Close the open side of a toy's gear motor. The datum is the case's rim, z = 0, with the cover on the minus side; x runs from the output axis toward the motor, y across.

- Case: x = -11.3 to 73.8, 23.8 mm wide, corners 3 mm. Its rim is stepped on the inside, 0.8 mm wide and 1.15 mm deep, along front and sides. Pilot holes of 1.7 mm are at (32, ±7.9) and (70, 0).
- Shafts to support: output tail, 3 mm, at x = 0, ending at z = -4. Steel pins, 2 mm, at x = 11.4 and 22.2, ending at z = -6.6 and -7.9.
- Gears bear at z = 5 on the first pin and z = -5.25 on the second.
- Motor: axis at y = 0, z = 0, x = 35.8 to 60.8, 20.1 mm wide, 15.1 mm high, bosses 6.1 mm in front and 10 mm behind. It needs air.
- Two 1.5 mm cores pass x = 67 at y = ±6.6 and leave at y = ±3.6. A child may pull them.

Grease must stay with the gears. 50,000 a year.

Greased gears and a warm motor share one housing, so the cover is polypropylene, which grease does not attack. It is injection moulded, with 1.6 mm walls and a depth of 9.3 mm. That leaves 0.15 mm under the motor's flat.

A 0.75 mm tongue enters the step in the case's rim and lines up the shaft holes. Three bosses carry the shafts. The one on the first pin rises to z = 4.85 and leaves its gears end play; the one on the second takes the thrust at z = -5.25. The pin holes are 2.02 mm at the bottom: the pins are held in line but drop in easily.

A 1.4 mm bulkhead holds the motor's front boss and closes off the grease. A saddle holds the rear one. Between them, four slots of 12 x 2 mm let air to the can.

Each core is pinched in 1.2 mm holes, once in a rib and once in the rear wall, and is cranked 3 mm sideways between them. A pull therefore stops at the clamp. Three screw holes match the case's pilots.

CAD program (build123d, mm):

```python
"""Gear cover."""

from math import copysign, radians, tan
from build123d import *

LEAD_IN = 0.3
SLIP = 0.1
DRAFT, FINE_DRAFT = 1.0, 0.55
END_PLAY = 0.15  # at each end of a shaft or a stack of gears
PLAY, FLOAT = 0.25, 0.2  # on the diameter of a journal, and at each end of it
MODULE = 0.6
PINION_TEETH = 10
STEP_TEETH = 26
OUTPUT_TEETH = 28
GEAR_PIN = 2.0
PIN_1_Z = -6.6
PIN_2_Z = -7.9
GEAR_BOSS = 4.4
PIN_1_X = MODULE * (PINION_TEETH + OUTPUT_TEETH) / 2
PIN_2_X = PIN_1_X + MODULE * (PINION_TEETH + STEP_TEETH) / 2
CROWN_DISC = 1.3
CROWN_ROOT_Z = -3.95
CROWN_SEAT_Z = CROWN_ROOT_Z - CROWN_DISC
FIRST_Z = 5.0
OUTPUT_TAIL = 3.0
MOTOR_LONG = 25.0
MOTOR_CAP = 5.0
MOTOR_SHAFT_LONG = 9.0
MOTOR_BOSS = 6.1
CAP_BOSS = 10.0
TAB_Y = 6.6
MOTOR_X = PIN_2_X + 4.6 + MOTOR_SHAFT_LONG
CASE_FRONT, CASE_REAR, CASE_WIDE = -11.3, MOTOR_X + 38.0, 23.8
CASE_HIGH, HOOD_HIGH, CASE_WALL, CASE_CORNER, CASE_EDGE = 22.4, 9.3, 1.6, 3.0, 1.0
BULKHEAD_X, BULKHEAD = MOTOR_X - 0.15, 1.4
SADDLE_X, SADDLE_WIDE = MOTOR_X + MOTOR_LONG + 0.15, 12.3
VENTS, VENT_PITCH, VENT_WIDE, VENT_LONG = 4, 4.0, 2.0, 12.0  # over the flat of the motor's can on the cover's side
TONGUE, TONGUE_HIGH = 0.75, 1.0
CASE_SCREWS = [(MOTOR_X - 3.8, side * 7.9) for side in (1, -1)]
SCREW_BOSS = 4.8
SCREW_CLEAR = 2.5
LEAD_HOLE, CLAMP_X, EXIT_Y = 1.2, MOTOR_X + 30.5, 3.6
CLAMP_SCREW = ((CLAMP_X + BULKHEAD + CASE_REAR - CASE_WALL) / 2, 0)


def lean(high, draft=DRAFT):
    return high * tan(radians(draft))


def turned(*outline):
    """The solid of revolution about z of an outline of (r, z) corners."""
    with BuildPart() as body:
        with BuildSketch(Plane.XZ):
            Polygon(*outline, align=None)
        revolve(axis=Axis.Z)
    return body.part


def post(d, tip, root, draft=FINE_DRAFT):
    """A drafted boss or core pin, d across at its tip."""
    return turned((0, tip), (d / 2, tip), (d / 2 + lean(abs(root - tip), draft), root), (0, root))


def slab(x0, x1, y0, y1, z, high, corner=0.0, draft=DRAFT):
    """A block that has its sizes at z and narrows from there, upward or downward."""
    with BuildPart() as body:
        with BuildSketch(Plane(((x0 + x1) / 2, (y0 + y1) / 2, z), x_dir=(1, 0, 0), z_dir=(0, 0, high))) as plan:
            Rectangle(x1 - x0, y1 - y0)
            if corner:
                fillet(plan.vertices(), corner)
        extrude(amount=abs(high), taper=draft)
    return body.part


def case_outline(inset, x0, x1, z, high):
    return slab(x0, x1, inset - CASE_WIDE / 2, CASE_WIDE / 2 - inset, z, high, max(CASE_CORNER - inset, 0))


def case_body(inset, side, tower):
    """The outside of a case half, or a smaller body inside it. Side 1 rises from the parting, -1 hangs from it."""
    with BuildPart() as body:
        add(case_outline(inset, CASE_FRONT + inset, CASE_REAR - inset, 0, side * (HOOD_HIGH - inset)))
        if tower:
            add(case_outline(inset, CASE_FRONT + inset, BULKHEAD_X - inset, 0, CASE_HIGH - inset))
    return body.part


def lead_holes():
    with BuildPart() as holes:
        for x, y in ((CLAMP_X + BULKHEAD / 2, TAB_Y), (CASE_REAR - CASE_WALL / 2, EXIT_Y)):
            with Locations((x, y, 0), (x, -y, 0)):
                Cylinder(LEAD_HOLE / 2, 2 * CASE_WALL, rotation=(0, 90, 0))
    return holes.part


def case_half(side, tower):
    """What both halves have: the shell, the motor's bulkhead, saddle and vents, the screw bosses and the clamp for the lead."""
    floor, deep = side * (HOOD_HIGH - CASE_WALL / 2), side * ((CASE_HIGH if tower else HOOD_HIGH) - CASE_WALL / 2)
    spread, reach = lean(abs(floor)), CASE_WIDE / 2 - CASE_WALL * 0.7
    with BuildPart() as half:
        add(case_body(0, side, tower))
        fillet(half.faces().sort_by(Axis.Z)[-1 if side > 0 else 0].edges(), CASE_EDGE)
        add(case_body(CASE_WALL, side, tower), mode=Mode.SUBTRACT)
        add(slab(BULKHEAD_X - BULKHEAD - spread, BULKHEAD_X + spread, -reach - spread, reach + spread, floor, -floor))
        add(slab(SADDLE_X - spread, SADDLE_X + BULKHEAD + spread, -SADDLE_WIDE / 2, SADDLE_WIDE / 2, floor, -floor))
        for x, d in ((BULKHEAD_X - BULKHEAD / 2, MOTOR_BOSS), (SADDLE_X + BULKHEAD / 2, CAP_BOSS)):
            with Locations((x, 0, 0)):
                Cylinder((d + SLIP) / 2, 2 * BULKHEAD, rotation=(0, 90, 0), mode=Mode.SUBTRACT)
        with BuildSketch():
            with Locations((MOTOR_X + (MOTOR_LONG - MOTOR_CAP) / 2, 0)):
                with GridLocations(VENT_PITCH, 0, VENTS, 1):
                    SlotOverall(VENT_LONG, VENT_WIDE, rotation=90)
        extrude(amount=side * HOOD_HIGH, mode=Mode.SUBTRACT)
        add(slab(CLAMP_X - spread, CLAMP_X + BULKHEAD + spread, -reach - spread, reach + spread, floor, -floor))
        add(slab(CLAMP_X + BULKHEAD / 2, CASE_REAR - CASE_WALL / 2, -SCREW_BOSS / 2 - spread, SCREW_BOSS / 2 + spread, floor, -floor))
        for x, y in CASE_SCREWS:
            with Locations((x, y, 0)):
                add(post(SCREW_BOSS, 0, deep))
            root = SCREW_BOSS / 2 + lean(abs(deep), FINE_DRAFT) - 0.2
            for x0, inner in ((x - root, abs(y)), (x, abs(y) - root)):  # tied to the side wall and to the bulkhead
                add(slab(x0, BULKHEAD_X - BULKHEAD / 2, *sorted((copysign(inner, y), copysign(reach, y))), deep, -deep, draft=FINE_DRAFT))
        add(lead_holes(), mode=Mode.SUBTRACT)
    return half.part


def tongue(play=0.0):
    """The step along the front and the sides that locates the cover in the case, or, with play, its groove."""
    with BuildPart() as step:
        with BuildSketch():
            for inset, mode in ((CASE_WALL - TONGUE - play / 3, Mode.ADD), (CASE_WALL + play, Mode.SUBTRACT)):
                with Locations(((CASE_FRONT + CASE_REAR) / 2, 0)):
                    RectangleRounded(CASE_REAR - CASE_FRONT - 2 * inset, CASE_WIDE - 2 * inset, CASE_CORNER - inset, mode=mode)
            with Locations((CASE_REAR, 0)):
                Rectangle(3 * CASE_CORNER - 2 * play, 2 * CASE_WIDE, mode=Mode.SUBTRACT)
        extrude(amount=TONGUE_HIGH + play)
    return step.part


floor = CASE_WALL - HOOD_HIGH
with BuildPart() as cover:
    add(case_half(-1, False))
    add(tongue())
    for x, seat, d, bottom in ((0, -END_PLAY, OUTPUT_TAIL + PLAY - 0.07, floor), (PIN_1_X, FIRST_Z - END_PLAY, GEAR_PIN + 0.02, PIN_1_Z - FLOAT), (PIN_2_X, CROWN_SEAT_Z, GEAR_PIN + 0.02, PIN_2_Z - FLOAT)):
        with Locations((x, 0, 0)):
            add(post(GEAR_BOSS + d - GEAR_PIN, seat, floor))
            mouth = d / 2 + lean(seat - bottom, FINE_DRAFT)
            add(turned((0, seat), (mouth + LEAD_IN, seat), (mouth, seat - LEAD_IN), (d / 2, bottom), (0, bottom)), mode=Mode.SUBTRACT)
    with Locations(*CASE_SCREWS, CLAMP_SCREW):
        add(post(SCREW_CLEAR, 0, -HOOD_HIGH), mode=Mode.SUBTRACT)

result = cover.part
```
